- Takes torque from a gear inside a rover's hull to a wheel hub outside it: 8.5 N m continuous, 22 N m peak, at up to 190 rpm.
- Datum: outboard face of the outer bearing; z outboard.
- Two bearings, 15 mm bore and 9 mm wide, end at z = 0 and z = -35. A 1 mm shim lies inboard of the inner one.
- The gear fills z = -56.5 to -45 and has a hexagon bore 13 mm across flats.
- A shaft seal for 20 mm runs between z = 3.2 and 10.2.
- The hub seats at z = 15. Its 15 mm bore has a 5 mm keyway and is 35 mm long, up to a washer seat in a 21 mm pocket; the hub itself is 55.5 mm long. Gear and hub must both be clamped without play.
- Wheel load: 121 N upward at z = 68, with 73 N sideways at the floor, 127 mm below. A belt pulls 240 N forward at z = -2.5.
- Dust outside, grease inside; 600 a year.

The bearings fix the 15 mm diameter, so I check it where the wheel stresses it most, at the 14.4 mm grinding groove beside the collar. Bending is 121 x 0.069 + 73 x 0.127 = 18 N m, or 60 MPa; the belt adds under 1 N m, and 22 N m of torque adds 38 MPa in shear. 42CrMo4 carries this easily and can be hardened locally.

A 20 mm collar, 15 mm long, stops the outer bearing, runs under the seal and seats the hub. It is hardened there and ground, so that dust under the lip does not cut a groove.

The inner end is milled to a hexagon 12.92 mm across, which needs no key. Its shear at 22 N m is 22,000 / (0.188 x 12.92³) = 54 MPa, a little more with the tapped hole. The outer end has a keyway 28 mm long and 3 mm deep. Both ends stop 0.5 mm short of the gear's face and the hub's washer seat, so a washer under an M6 end screw clamps the part and not the axle. The threads are 17 mm deep.

CAD program (CadQuery, mm):

```python
"""Drive axle. An end screw clamps the gear on its hexagon."""

import math

import cadquery as cq

PITCH = {3: 0.5, 4: 0.7, 5: 0.8, 6: 1}  # metric coarse threads
LEAD = 0.5  # lead-in chamfer
AXLE_D = 15
BEARING_W = 9
BEARING_SPAN = 35
JOURNAL_D, SLIP_D = 15.01, 14.98  # k6 under the bearings, f7 under the hub and where the hexagon is milled
COLLAR_D, COLLAR_L, STUB_L = 20, 15, 34.5
RELIEF_D, RELIEF_W = 14.4, 1.1  # grinding relief at the collar
SHIM_T = 1
END_THREAD = 17
END_DRILL = 20
KEY_W = 5
KEY_DEPTH = 3
HUB_KEY_L = 28
BEARING_STACK = BEARING_SPAN + BEARING_W
GEAR_L = 11.5
GEAR_HEX = 13
HEX_PLAY = 0.08
HEX_SETBACK = 0.5


def half_section(corners):
    """The section of a round piece through (r, z), ready to revolve about z."""
    return cq.Workplane("XZ").polyline(corners).close()


AXLE_END, HUB_KEY_Z, SHIM_Z = COLLAR_L + STUB_L, COLLAR_L + STUB_L / 2, -BEARING_STACK - SHIM_T
HEX_Z = SHIM_Z + HEX_SETBACK
DRIVE_TAIL = HEX_Z - GEAR_L


def axle_sides(tail):
    """The axle's outline from its inner end to the collar, and from its outer end over the collar."""
    slip, journal, collar = SLIP_D / 2, JOURNAL_D / 2, COLLAR_D / 2
    inner = [(slip - LEAD, tail), (slip, tail + LEAD), (slip, HEX_Z), (journal, -BEARING_STACK), (journal, 0), (collar, 0)]
    outer = [(slip - LEAD, AXLE_END), (slip, AXLE_END - LEAD), (slip, COLLAR_L), (collar - 0.7, COLLAR_L), (collar, COLLAR_L - 3 * 0.7)]
    return inner, outer


def end_hole(z, way):
    """The section of an M6 hole that goes in from z, up (1) or down (-1)."""
    tap_r = (6 - PITCH[6]) / 2
    return half_section([(r, z + way * deep) for r, deep in ((0, 0), (3, 0), (3, END_THREAD), (tap_r, END_THREAD), (tap_r, END_DRILL), (0, END_DRILL + 0.6 * tap_r))])


def axle_groove(z, d, w):
    return half_section([(d / 2, z), (COLLAR_D, z), (COLLAR_D, z + w), (d / 2, z + w)])


def axle(tail):
    """z = 0 is the collar's face against the outer bearing."""
    inner, outer = axle_sides(tail)
    shaft = half_section([(0, tail)] + inner + outer[::-1] + [(0, AXLE_END)]).revolve()
    for cut in (end_hole(AXLE_END, -1), axle_groove(-RELIEF_W, RELIEF_D, RELIEF_W), axle_groove(COLLAR_L, RELIEF_D, RELIEF_W)):
        shaft = shaft.cut(cut.revolve())
    keyway = (
        cq.Workplane("YZ")
        .workplane(offset=AXLE_D / 2 - KEY_DEPTH)
        .center(0, HUB_KEY_Z)
        .slot2D(HUB_KEY_L, KEY_W, 90)
        .extrude(KEY_W)
    )
    return shaft.cut(keyway)


around_hexagon = (
    cq.Workplane("XY")
    .workplane(offset=DRIVE_TAIL)
    .circle(COLLAR_D / 2)
    .polygon(6, (GEAR_HEX - HEX_PLAY) / math.cos(math.pi / 6))
    .extrude(GEAR_L)
)

result = axle(DRIVE_TAIL).cut(around_hexagon).cut(end_hole(DRIVE_TAIL, 1).revolve())
```
